Where a plasma torch lead enters the cable duct of a cutting gantry, a split clamp must take the tugs from the length that trails on the floor. This is the lower half.

- It sits on the duct's floor. The split line is 17 mm above the floor, and the upper half meets it there.
- Leads, side by side on the split line: torch lead 15 mm at X = 0, earth lead 4 mm at X = 14.
- Screws: M4, from under the floor into the upper half, at X ±23, 7.5 mm in from the duct's end.
- Free width of the duct's open top: X −33 to 33.
- Assumed tug: 100 N along the leads. The rubber jackets must not be cut.
- The torch lead is changed with its end fittings on.
- 200 a year.

The lead cannot be threaded through a hole with its fittings on, so each half has open half-round seats. I bore them 14 and 3.5 mm for leads of 15 and 4 mm. When the halves meet, the jackets are squeezed by 1 and 0.5 mm, and the screws cannot crush them further. Whether that holds 100 N is to be tested.

Sharp edges on the seats can cut a jacket that is tugged over them or caught between the halves. So they are rounded: to 1 mm at both ends of each seat, and to 0.5 mm along the split line. There the rounding widens the seats' mouths from 14 to 15 mm and from 3.5 to 4.4 mm. The leads first rest on these rounded edges, 2.3 and 0.7 mm above their places, and the screws press them in as the halves close. It runs on round the edges of the block's ends. The upper half bears on the same jackets, and its designer is asked for the same 1 and 0.5 mm.

Acetal is kind to rubber and needs no coating. At 200 a year a mould is not worth having; the profile is milled from 15 mm sheet, which also gives 13 mm of grip along the lead between the rounded ends. The block is 58 wide, 4 mm clear of the opening on each side, with 1 mm corners. Two 4.5 mm holes, drilled in a jig, let the screws pass through to the upper half.

The part in build123d (millimetres):

```python
"""Lead clamp bottom. The split line is at Y = 0 and Y runs down to the duct's floor at 17; Z runs along the leads, out of the duct."""

from collections import namedtuple
from build123d import *

BACK = (0, 1, 0)
SIDES = (-1, 1)
STANDING = (Align.CENTER, Align.CENTER, Align.MIN)
CLEARANCE = {3: 3.4, 4: 4.5, 5: 5.5, 6: 6.6, 8: 9, 10: 11}  # ISO 273, medium
POINT = 0.3  # length of a drill's point, in diameters
GRIP_W, GRIP_H, GRIP_T, GRIP_SCREW = 58, 17, 15, 23  # the clamp in the duct's open end
GRIP_LEADS = ((0, 14), (14, 3.5))  # place and bore for the 15 mm torch lead and the 4 mm earth lead
GRIP_END_ROUND, GRIP_SPLIT_ROUND = 1, 0.5  # on the seats' edges, which must not cut the jackets
Drilling = namedtuple("Drilling", "at along d depth tap pitch thread ream counterbore sink", defaults=(0, 0, 0, False, None, 0))


def clear(m, at, along, depth):
    return Drilling(at, along, CLEARANCE[m], depth + 1)


GRIP_BOTTOM_HOLES = [clear(4, (s * GRIP_SCREW, 0, GRIP_T / 2), BACK, GRIP_H) for s in SIDES]


def mouth(hole):
    """The plane of a hole's mouth, its Z pointing out of the work."""
    return Plane(hole.at, z_dir=-Vector(hole.along))


def drill(holes):
    """Cuts the holes into the part that is being built, like ones as one pattern."""
    patterns = {}
    for hole in holes:
        patterns.setdefault(hole._replace(at=None, along=None), []).append(mouth(hole))
    for hole, planes in patterns.items():
        with Locations(*planes):
            if hole.counterbore:
                CounterBoreHole(hole.d / 2, hole.counterbore[0] / 2, hole.counterbore[1], hole.depth)
            elif hole.sink:
                CounterSinkHole(hole.d / 2, hole.sink / 2, hole.depth, 90)
            else:
                Hole(hole.d / 2, hole.depth)
            if hole.tap:
                Hole(hole.tap / 2, hole.thread)
            with Locations((0, 0, -hole.depth - POINT * hole.d)):
                Cone(0, hole.d / 2, POINT * hole.d, align=STANDING, mode=Mode.SUBTRACT)


def outline(corners, radius=0, plane=Plane.XY):
    """A closed sketch through the corners, rounded if a radius is given."""
    with BuildSketch(plane) as sketch:
        with BuildLine():
            area = sum(a[0] * b[1] - a[1] * b[0] for a, b in zip(corners, [*corners[1:], corners[0]]))
            Polyline(*(corners if area > 0 else corners[::-1]), close=True)
        make_face()
        if radius:
            fillet(sketch.vertices(), radius)
    return sketch.sketch


def oblong(u0, u1, v0, v1, radius=0, plane=Plane.XY):
    return outline([(u0, v0), (u1, v0), (u1, v1), (u0, v1)], radius, plane)


def grip_outline():
    with BuildSketch() as sketch:
        add(oblong(-GRIP_W / 2, GRIP_W / 2, 0, GRIP_H, 1))
        for x, bore in GRIP_LEADS:
            with Locations((x, 0)):
                Circle(bore / 2, mode=Mode.SUBTRACT)
    return sketch.sketch


holes = GRIP_BOTTOM_HOLES

with BuildPart() as half:
    extrude(grip_outline(), GRIP_T)
    # Both ends of each seat first, then its two edges on the split line, whose rounding runs on round the block's ends
    fillet(half.edges().filter_by(GeomType.CIRCLE).sort_by(SortBy.LENGTH)[-2 * len(GRIP_LEADS):], GRIP_END_ROUND)
    fillet(half.edges().filter_by(Axis.Z).sort_by(SortBy.LENGTH)[:2 * len(GRIP_LEADS)], GRIP_SPLIT_ROUND)
    drill(holes)

result = half.part
```
